One cross shaft drives both chains of a pallet changer, so that the pallets run square. Positions are from the machine's middle.

On the near side a gear motor's hollow shaft, bore 50 mm, takes it from 1,494 to 1,580, where the bore is closed. On the far side a flanged bearing, bore 50, sits from 1,650 to 1,704. Two chain sprockets sit 1,432 each side of the middle, with hubs 40 long, bored 50. Their slit taper bushes clamp the shaft, and so keep them in place along it. All three hubs have keyways for keys 14 x 9.

The motor gives 385 N m at 52 rpm and 770 at its peak, shared by the two chains, which pull sideways at a radius of 93.3.

The sprockets are in their places first. The shaft then goes in from the far side with its keys fitted, and the bearing follows. There is no room for a bearing in between. 100 a year.

Every hub is bored 50 and the shaft is pushed through from one end, so it is a plain 50 bar, 3,290 long, without shoulders. Its three keyways lie in one line: the motor's key must pass through both sprockets' keyways on its way in.

Twist matters more than strength. Half the rated torque over the 2,864 between the sprockets lets the far chain lag by 1.0 mm. A 40 shaft would let it lag by 2.6.

Bending is greatest at the far sprocket's keyway: at peak, 4.0 kN x 245 mm / 10,700 mm³ = 92 MPa. C45 bears that, and also the pressure on the motor's key, 30.8 kN / (56 x 3.5) = 157 MPa with a keyway 70 long. The sprockets' keyways are 40 long.

It is cut from ground bar, 50 h6, which slides into every hub. Turned between centres, a bar 66 times as long as it is thick would bend away from the tool. Its ends get 1.5 chamfers that lead it into the hubs, and the keyways are milled 5.5 deep.

The part in CadQuery (millimetres):

```python
"""Changer shaft."""

import cadquery as cq

CHAIN_Y = 1432
SHAFT_D = 50
SIDES = (-1, 1)  # near, far

SHAFT_SPAN = (-1580, 1710)
SHAFT_CHAMFER = 1.5
KEY_W = 14
KEY_SINK = 5.5
INPUT_KEY_L, SPROCKET_KEY_L = 70, 40
KEYWAYS = [(-1537, INPUT_KEY_L)] + [(side * CHAIN_Y, SPROCKET_KEY_L) for side in SIDES]

shaft = (
    cq.Workplane("XY", origin=(0, 0, SHAFT_SPAN[0]))
    .circle(SHAFT_D / 2)
    .extrude(SHAFT_SPAN[1] - SHAFT_SPAN[0])
    .edges("%CIRCLE")
    .chamfer(SHAFT_CHAMFER)
)

for z, length in KEYWAYS:
    keyway = (
        cq.Workplane("YZ", origin=(SHAFT_D / 2 - KEY_SINK, 0, z))
        .slot2D(length, KEY_W, 90)
        .extrude(SHAFT_D / 2)
    )
    shaft = shaft.cut(keyway)

result = shaft
```
